- Top of one upright of a camera yoke. It holds the tilt drive, its motor and a circuit board, and closes them in with a lid.
- Datum: tilt axis; y up; z outward from the drive's output face.
- Drive: flange against z = 30, spigot 115.9 mm up to z = 38, six M4 screws on a 128 mm circle.
- Motor: axis at y = −110; 68 mm body from z = 33 to 59; 46 mm brake behind it to z = 17. It shifts 2 mm each way. Its plate, 132 mm wide, lies at z = 59 with M4 screws at x = ±61, y = −110 ± 17.
- Belt and leads reach z = 81.5.
- Board: 100 × 52 mm, centred at y = −181, underside at z = 38, M3 screws at ±38, ±21.
- Yoke frames: on x = ±70. Each has M5 screws at y = −52, −110, −218 and 5 mm pins at −70 (round) and −200 (diamond, relieved along y), all at z = 42.
- Two 5 mm leads enter from below.
- Load: about 290 N down; 120 N·m when the brake slips.
- Yearly need: 150.

The drive's axis must sit true to pins in both flanks, so bore, ledges and flanks belong in one stiff piece. I pocket it from 6061-T6 plate; 150 a year don't repay a casting tool.

It fills the 140 mm between the frames, with a round top of 70 mm radius, and runs from z = 30 to 82, just above the leads. The outer wall is 3 mm. Where the frame screws enter, the sides are 15 mm thick, which gives the M5 threads their depth.

The floor is 8 mm thick round the 116 mm drive bore. Below it drops to 2.5 mm, which clears the motor's back by 0.5 mm. A 51 mm hole lets the brake through, with room for the belt adjustment.

Brake torque goes to the two frames, 140 mm apart, as a pair of forces: 120 / 0.14 = 860 N, up in one and down in the other. The round pin and the three screws in each flank share it; the diamond pin is free along y and takes none.

Four posts carry the board, seven M3 threads the lid, and two 10 mm holes take grommets.

The part in CadQuery (millimetres):

```python
"""Tilt housing."""

import math
import cadquery as cq

FIT = 0.02                          # interference of a press fit, taken off the hole
PITCH = {3: 0.5, 4: 0.7, 5: 0.8, 6: 1.0, 8: 1.25, 10: 1.5, 12: 1.75}
TAP_DRILL = {3: 2.5, 4: 3.3, 5: 4.2, 6: 5.0, 8: 6.8, 10: 8.5, 12: 10.2}


def ring_of(diameter, count, first=0):
    """Evenly spaced points on a bolt circle."""
    turns = [math.radians(first + 360 * k / count) for k in range(count)]
    return [(diameter / 2 * math.cos(a), diameter / 2 * math.sin(a)) for a in turns]


def both(points):
    """Points and their twins on the other side of x = 0."""
    return [(side * x, y) for x, y in points for side in (1, -1)]


def mirrored(half):
    """A whole outline from its right half."""
    return [*half, *[(-x, y) for x, y in reversed(half)]]


MOTOR_Y = -110
HOUSING_PILOT = 116
MOTOR_FACE = 59
BRAKE_D = 46
BELT_TAKE_UP = 4
DOWEL_D = 5
DOWEL_DEPTH = 7
HOUSING_HOLES = ring_of(128, 6)
MOTOR_PLATE_HOLES = both([(61, 17), (61, -17)])
YOKE_GAP = 70
POCKET_R = 6.5
TRAY_Z = 30
TRAY_TOP = 82
TRAY_WALL = 3
TRAY_FLOOR = 2.5
TRAY_SEAT = 8
BOSS_X = 55
TILT_TRAY_END = -228
SEAT_END = -70
SIDE_BOSS, LEDGE_END, LID_X = (-45, -59), -143, 61
TILT_SIDE_HOLES = [(-52, 42), (-110, 42), (-218, 42)]
TILT_PINS = [(-70, 42), (-200, 42)]
TILT_LID_HOLES = [*both([(LID_X, -52), (LID_X, -150), (LID_X, -218)]), (0, 65)]
GROMMET_D = 10
TILT_GROMMETS = [(-40, 66), (40, 66)]
POST_D = 7
POST_TOP = 38
TILT_DRIVER_Y = -181
DRIVER_HOLES = both([(38, 21), (38, -21)])
TRAY_INNER, TRAY_DECK = YOKE_GAP - TRAY_WALL, TRAY_Z + TRAY_FLOOR


def level(z):
    """A horizontal workplane at a height."""
    return cq.Workplane("XY", origin=(0, 0, z))


def shifted(points, dx=0, dy=0):
    return [(x + dx, y + dy) for x, y in points]


def sink(body, face, points, d, depth):
    return body.cut(face.pushPoints(points).circle(d / 2).extrude(-depth))


def tap(body, face, points, d, depth):
    """A blind thread, drilled three pitches deeper."""
    body = sink(body, face, points, d, depth)
    return sink(body, face, points, TAP_DRILL[d], depth + 3 * PITCH[d])


def dowel_seat(body, face, points, d=DOWEL_D, depth=DOWEL_DEPTH):
    """A blind press fit; the reamer stops short of the drill's point."""
    reamed, drilled = (d - FIT) / 2, (d - 0.2) / 2
    seat = (
        cq.Workplane("XZ")
        .polyline([
            (0, 0),
            (reamed, 0),
            (reamed, -depth - 1.5),
            (drilled, -depth - 1.5),
            (drilled, -depth - 2),
            (0, -depth - 2 - 0.6 * drilled),
        ])
        .close()
        .revolve(360, (0, 0, 0), (0, 1, 0))
        .val()
    )
    return body.cut(face.pushPoints(points).eachpoint(lambda at: seat.moved(at), True))


def arch(radius, bottom, z):
    """A round-topped block up to the tray's top; the round's centre is on the tilt axis."""
    return (
        level(z)
        .moveTo(-radius, 0)
        .lineTo(-radius, bottom)
        .lineTo(radius, bottom)
        .lineTo(radius, 0)
        .threePointArc((0, radius), (-radius, 0))
        .close()
        .extrude(TRAY_TOP - z)
    )


def pocket(start, end, z):
    """A round-cornered pocket between the screw bosses, open at the top."""
    return (
        level(z)
        .center(0, (start + end) / 2)
        .rect(2 * BOSS_X, end - start)
        .extrude(TRAY_TOP - z)
        .edges("|Z")
        .fillet(POCKET_R)
    )


def bay(start, end):
    """Corners of the recess between two screw bosses of a tray's wall."""
    return [(BOSS_X, start), (TRAY_INNER, start), (TRAY_INNER, end), (BOSS_X, end)]


def is_boss_corner(edge):
    at = edge.Center()
    return abs(at.x) < BOSS_X + 1 and TILT_TRAY_END + 10 < at.y < -10


def is_pocket_corner(edge):
    at = edge.Center()
    return abs(at.x) > TRAY_INNER - 1 or at.y > -1 or at.y < TILT_TRAY_END + TRAY_WALL + 1


def make_tilt_housing():
    """A round-topped tray about the tilt axis; its open side, at z = 82, takes the lid."""
    end = TILT_TRAY_END + TRAY_WALL
    seat_top = TRAY_Z + TRAY_SEAT

    round_drive = (
        arch(TRAY_INNER, SIDE_BOSS[0], seat_top)
        .cut(level(seat_top).center(0, YOKE_GAP + 2).circle(12).extrude(TRAY_TOP - seat_top))  # boss for the top screw
        .edges("|Z")
        .filter(lambda e: abs(e.Center().y) > 1)
        .fillet(POCKET_R)
    )
    bays = (
        level(MOTOR_FACE)
        .polyline(mirrored([
            (BOSS_X, 0),
            *bay(SIDE_BOSS[1], LEDGE_END),
            *bay(LEDGE_END - 14, end + 14),
            (BOSS_X, end),
        ]))
        .close()
        .extrude(TRAY_TOP - MOTOR_FACE)
        .edges("|Z").filter(is_boss_corner).fillet(3)
        .edges("|Z").filter(is_pocket_corner).fillet(POCKET_R)
    )
    tray = (
        arch(YOKE_GAP, TILT_TRAY_END, TRAY_Z)
        .cut(round_drive)
        .cut(pocket(end, 0, seat_top))
        .cut(bays)
        .cut(pocket(end, SEAT_END, TRAY_DECK))
    )

    # the drive's bore, the threads for drive, motor, lid and frames, and the pins' seats
    tray = sink(tray, level(seat_top), [(0, 0)], HOUSING_PILOT, TRAY_SEAT)
    tray = sink(tray, level(seat_top), HOUSING_HOLES, 4, TRAY_SEAT)
    tray = tap(tray, level(MOTOR_FACE), shifted(MOTOR_PLATE_HOLES, dy=MOTOR_Y), 4, 9)
    tray = tap(tray, level(TRAY_TOP), TILT_LID_HOLES, 3, 8)
    for side in (-1, 1):
        flank = cq.Workplane(cq.Plane((side * YOKE_GAP, 0, 0), (0, side, 0), (side, 0, 0)))
        tray = sink(tray, flank, [(side * y, z) for y, z in TILT_SIDE_HOLES], 5, YOKE_GAP - BOSS_X)
        tray = dowel_seat(tray, flank, [(side * y, z) for y, z in TILT_PINS])

    # board posts
    posts = shifted(DRIVER_HOLES, dy=TILT_DRIVER_Y)
    tray = tray.union(level(TRAY_DECK).pushPoints(posts).circle(POST_D / 2).extrude(POST_TOP - TRAY_DECK))
    tray = sink(tray, level(POST_TOP), posts, 3, POST_TOP - TRAY_Z)

    tray = sink(tray, level(TRAY_DECK), [(0, MOTOR_Y)], BRAKE_D + BELT_TAKE_UP + 1, TRAY_FLOOR)
    end_face = cq.Workplane("XZ", origin=(0, TILT_TRAY_END, 0))
    return sink(tray, end_face, TILT_GROMMETS, GROMMET_D, TRAY_WALL)


result = make_tilt_housing()
```
